A slotted light sensor tells a linear stage when its carriage is home, and this piece breaks the beam. Datum: the carriage's side face, midway between two M2 screws 6 mm apart along the travel; x toward the motor, y up, z outward.

- Screws: pan heads, 4 mm across
- Sensor: back at z 1.5; its slot is open toward the carriage's far end, from y -7 to -2
- Beam: at z 4.5, 1.8 mm wide; at home it is at x 11.3
- The beam must stay dark while the carriage runs 2.3 mm further in
- The carriage's end face is at x 12; its upright edges are chamfered 0.3 mm
- Home must be adjustable, but never by 1.5 mm or more inward, where a buffer begins
- No load; 1,000 a year

The gap behind the sensor is 1.5 mm, so thin sheet is the obvious choice: 1 mm S355 passes with 0.5 mm to spare. It is laser cut, bent twice and blackened, which keeps stray reflections low.

A 2 mm high arm runs behind the sensor. From it a vane bends outward into the slot. It reaches z 5.6 and so covers the beam, which ends at 5.4. Its edge is at x 11.3, and 3.5 mm of width keeps the beam dark over the 2.3 mm beyond home. A small round relief frees the bend from the flat face.

Both screws pass through one slot, 12.6 x 2.2 mm. It would allow 3.8 mm of inward adjustment, too much. The arm's end is therefore bent round the carriage as a hook. Its inner face is at x 13.3, 1.3 mm from the carriage, so even a flag lifted off the side face stops before the buffer's 1.5 mm. Lying flat, it stops sooner: the bend's 1 mm inner radius starts at x 12.3, and the carriage's side face ends at its chamfer, at x 11.7. They meet after 0.6 mm, which is the inward adjustment there is.

The model, in build123d:

```python
"""Flag. Origin on the carriage's side, between the two screws. The vane is bent out into the sensor's slot, the hook inward."""

from build123d import *

M2_5 = 2.5
BLOCK_HOLE_GAP = 15
MOUNT_T = 9.5
FLANGE_ROOM_DEPTH = 4
CARRIAGE_L = 39
CARRIAGE_Y = 37.8
FLANGE_T = 3.5
OVERRUN = 1.5  # from the home signal to the inner buffer
BUFFER_T = 4
BUFFER_GIVE = 0.8  # before metal meets metal; a crash at full speed takes 0.5
CARRIAGE_BUFFER_DEPTH = BUFFER_T - BUFFER_GIVE
NUT_SCREW_HEAD = M2_5  # an ISO 4762 head is as high as its thread is thick
MOUNT_BUFFER_DEPTH = FLANGE_ROOM_DEPTH + CARRIAGE_BUFFER_DEPTH - NUT_SCREW_HEAD
SENSOR_L = 16.5
SENSOR_TAIL = 2.8
SENSOR_Y = 3.3
BEAM_INSET = 2.5
FLAG_T, FLAG_R, FLAG_BEND_R = 1, 1.2, 1
FLAG_Y = -BLOCK_HOLE_GAP / 2
FLAG_FRONT, FLAG_BACK, FLAG_TOP, FLAG_BOTTOM = -6.4, 9.4, 3, -5  # from between its screws
FLAG_SLOT_L, FLAG_SLOT_W = 12.6, 2.2
ARM_BOTTOM, ARM_H = -2.6, 2  # behind the sensor
VANE_W, VANE_REACH = 3.5, 5.6  # keeps the beam dark from home to the inner stop
ARM_END, HOOK_REACH = 12.3, 3.5  # a hook round the carriage's end: home can't be set beyond the inner buffer
NUT_Y = CARRIAGE_Y - CARRIAGE_L / 2
INNER_BUFFER_Y = MOUNT_T - MOUNT_BUFFER_DEPTH
BEAM_Y = SENSOR_Y + SENSOR_L - SENSOR_TAIL - BEAM_INSET
TRAVEL_IN = round(INNER_BUFFER_Y + BUFFER_T - (NUT_Y - FLANGE_T), 1)
HOME = TRAVEL_IN + OVERRUN
VANE_EDGE = CARRIAGE_Y + FLAG_Y + HOME - BEAM_Y  # from between the flag's screws: it cuts the beam at home


def flag_outline(vane=0, hook=0):
    """The flat face of the flag; with lengths for vane and hook, its blank."""
    with BuildSketch() as outline:
        with Locations((FLAG_FRONT, FLAG_BOTTOM)):
            RectangleRounded(FLAG_BACK - FLAG_FRONT, FLAG_TOP - FLAG_BOTTOM, FLAG_R, align=Align.MIN)
        # The vane takes the lower corner, with a relief beside its bend
        with Locations((VANE_EDGE - VANE_W - FLAG_T, ARM_BOTTOM)):
            Rectangle(FLAG_BACK, ARM_BOTTOM - FLAG_BOTTOM, align=(Align.MIN, Align.MAX), mode=Mode.SUBTRACT)
            Circle(FLAG_T / 2, align=(Align.MIN, Align.CENTER), mode=Mode.SUBTRACT)
        with Locations((VANE_EDGE - VANE_W, ARM_BOTTOM)):
            Rectangle(ARM_END + hook - VANE_EDGE + VANE_W, ARM_H, align=Align.MIN)
            if vane:
                Rectangle(VANE_W, vane, align=(Align.MIN, Align.MAX))
        with Locations(((FLAG_FRONT + FLAG_BACK) / 2, 0)):
            SlotOverall(FLAG_SLOT_L, FLAG_SLOT_W, mode=Mode.SUBTRACT)
    return outline.sketch


def flag_leg(reach):
    """The section of a bend and its leg: it leaves the origin toward -x, and rises to reach."""
    outer = FLAG_BEND_R + FLAG_T
    with BuildSketch() as leg:
        with Locations((0, outer)):
            Circle(outer)
            Circle(FLAG_BEND_R, mode=Mode.SUBTRACT)
            Rectangle(outer, outer, align=Align.MAX, mode=Mode.INTERSECT)
        with Locations((-outer, outer)):
            Rectangle(FLAG_T, reach - outer, align=Align.MIN)
    return leg.sketch


vane, hook = flag_leg(VANE_REACH), flag_leg(HOOK_REACH)
with BuildPart() as flag:
    extrude(flag_outline(), FLAG_T)
    with BuildSketch(Plane((VANE_EDGE, ARM_BOTTOM, 0), x_dir=(0, 1, 0), z_dir=(1, 0, 0))):
        add(vane)
    extrude(amount=-VANE_W)
    with BuildSketch(Plane((ARM_END, ARM_BOTTOM, FLAG_T), x_dir=(-1, 0, 0), z_dir=(0, -1, 0))):
        add(hook)
    extrude(amount=-ARM_H)

result = flag.part
```
